A sensor arm reaches back over a driverless forklift's body. This piece is its floor and carries everything on it. x is measured back from the load axle, y from the middle.

- Held at one end: it lies on a 56 mm wide beam centred at x = 350, under a clamp bar 260 mm long, with M8 screws at x = 345, y = 0 and ±100.
- At the far end, near x = 1,200, a stereo camera looks out backward and 32 degrees up. Its lenses are 120 mm apart and its M5 threads 60 mm apart.
- A 1.3 kg scanner hangs below in a 0.7 kg steel hanger, on M5 screws at x = 1,030 and 1,070, y = 0.
- About 1 kg of electronics and a hood of about 3.4 kg, its four posts included, stand on it. The hood is 292 mm wide inside at its lower rim, and its sides lean in by 3 degrees.
- Cables pass in 40 mm grommets at (445, -85) and (972, 0).
- The hood's posts take M8 screws from below at x = 520 and 700, y = ±70. The router takes M5 screws at (555, 0) and (665, 0), the distribution box at (465, -20) and (465, 40). Two aerials hang below by their M10 threads at (745, -105) and (785, -105).
- The camera's aim must not drift when the truck jolts.
- 150 a year.

The floor is a cantilever of about 850 mm, and the camera at its tip needs stiffness more than strength. I fold it from one 3 mm S235 sheet: laser-cut with all its holes, then bent on the brake, so no bracket can work loose.

Two upturned flanges make it a channel 276 mm wide, at least 5 mm clear of the hood on each side. They are 60 mm high at the beam, where the bending is greatest, and fall to 32 mm at x = 900. With its own weight of about 7 kg the moment at the beam is about 55 N m, which gives some 9 N/mm² at the flanges' edges. The clamp bar fits between the flanges and presses the floor down over almost its full width.

Beyond x = 1,040 a tongue 244 mm wide runs on to x = 1,172. There it is bent down by 58 degrees, which aims the camera behind it 32 degrees up. This visor has two 28 mm holes for the lenses and two for the M5 screws.

The model, in CadQuery:

```python
"""Arm floor, drawn where it stands on the truck: z is the height above the ground."""

import math
import cadquery as cq

SIDES = (-1, 1)
FAR = (0, 1, 0)
BEAM_X = 350
ARM_Z = 2232
ARM_T = 3
ARM_HALF = 150
ARM_SCREWS = [(BEAM_X - 5, y) for y in (-100, 0, 100)]
ARM_POSTS = [(x, s * 70) for x in (520, 700) for s in SIDES]
AERIALS = [(745, -105), (785, -105)]
ARM_CABLE, HEAD_CABLE, GROMMET_D = (445, -85), (972, 0), 40
RADIO_X, RADIO_PITCH = 610, 110
ARM_BOX_X = 465
ARM_BOX_Y = 10
ARM_BOX_PITCH = 60
ARM_BOX_HOLES = [(ARM_BOX_X, ARM_BOX_Y + s * ARM_BOX_PITCH / 2) for s in SIDES]
VISOR_X, VISOR_L, VISOR_ANGLE, CAMERA_ALONG, CAMERA_HOLE_Y, LENS_Y = 1172, 90, 58, 50, 30, 60
HANGER_XS = (1030, 1070)
THREADS = {3: (0.5, 3.4, 5.5, 2.5), 4: (0.7, 4.5, 7, 3), 5: (0.8, 5.5, 8.5, 4), 6: (1, 6.6, 10, 5), 8: (1.25, 9, 13, 6), 10: (1.5, 11, 16, 8), 12: (1.75, 13.5, 18, 10), 16: (2, 17.5, 24, 14), 20: (2.5, 22, 30, 17)}
BEND_R = 4  # inside each bend


def sin(degrees):
    return math.sin(math.radians(degrees))


def cos(degrees):
    return math.cos(math.radians(degrees))


def clearance(d):
    """The diameter of a clearance hole."""
    return THREADS[d][1]


def trough(width, z, r):
    """A block from z up to the top of the flanges, with its long lower edges rounded."""
    return (
        cq.Workplane("XY", origin=(start, 0, z))
        .box(end - start, width, high - z, centered=(False, True, False))
        .edges("|X and <Z")
        .fillet(r)
    )


half, top, start, end = ARM_HALF - 12, ARM_Z + ARM_T, 330, 1040
high, low = ARM_Z + 60, ARM_Z + 32  # its flanges are deepest at the root

channel = trough(2 * half, ARM_Z, BEND_R + ARM_T).cut(trough(2 * (half - ARM_T), top, BEND_R))
flange_cut = (
    cq.Workplane("XZ")
    .polyline([(450, high), (900, low), (end, low), (end, high)])
    .close()
    .extrude(half, both=True)
)

tip_x, tip_z = VISOR_X + VISOR_L * cos(VISOR_ANGLE), top - VISOR_L * sin(VISOR_ANGLE)
inner_x = VISOR_X - ARM_T * math.tan(math.radians(VISOR_ANGLE / 2))
visor = (
    cq.Workplane("XZ")
    .polyline([
        (end, top),
        (VISOR_X, top),
        (tip_x, tip_z),
        (tip_x - ARM_T * sin(VISOR_ANGLE), tip_z - ARM_T * cos(VISOR_ANGLE)),
        (inner_x, ARM_Z),
        (end, ARM_Z),
    ])
    .close()
    .extrude(half - 16, both=True)
    .edges(cq.selectors.NearestToPointSelector((VISOR_X, 0, top)))
    .fillet(BEND_R + ARM_T)
    .edges(cq.selectors.NearestToPointSelector((inner_x, 0, ARM_Z)))
    .fillet(BEND_R)
)

# the outer face of the visor, on the line of the cameras
on_visor = cq.Plane(
    origin=(VISOR_X + CAMERA_ALONG * cos(VISOR_ANGLE), 0, top - CAMERA_ALONG * sin(VISOR_ANGLE)),
    xDir=FAR,
    normal=(sin(VISOR_ANGLE), 0, cos(VISOR_ANGLE)),
)

floor = (
    channel.cut(flange_cut)
    .union(visor)
    .copyWorkplane(cq.Workplane("XY", origin=(0, 0, top)))
    .pushPoints(ARM_SCREWS + ARM_POSTS)
    .hole(clearance(8), 2 * ARM_T)
    .pushPoints(AERIALS)
    .hole(clearance(10), 2 * ARM_T)
    .pushPoints([(x, 0) for x in HANGER_XS] + [(RADIO_X + s * RADIO_PITCH / 2, 0) for s in SIDES] + ARM_BOX_HOLES)
    .hole(clearance(5), 2 * ARM_T)
    .pushPoints([ARM_CABLE, HEAD_CABLE])
    .hole(GROMMET_D, 2 * ARM_T)
    .copyWorkplane(cq.Workplane(on_visor))
    .pushPoints([(s * CAMERA_HOLE_Y, 0) for s in SIDES])
    .hole(clearance(5), 2 * ARM_T)
    .pushPoints([(s * LENS_Y, 0) for s in SIDES])
    .hole(2 * 14, 2 * ARM_T)
)

result = floor
```
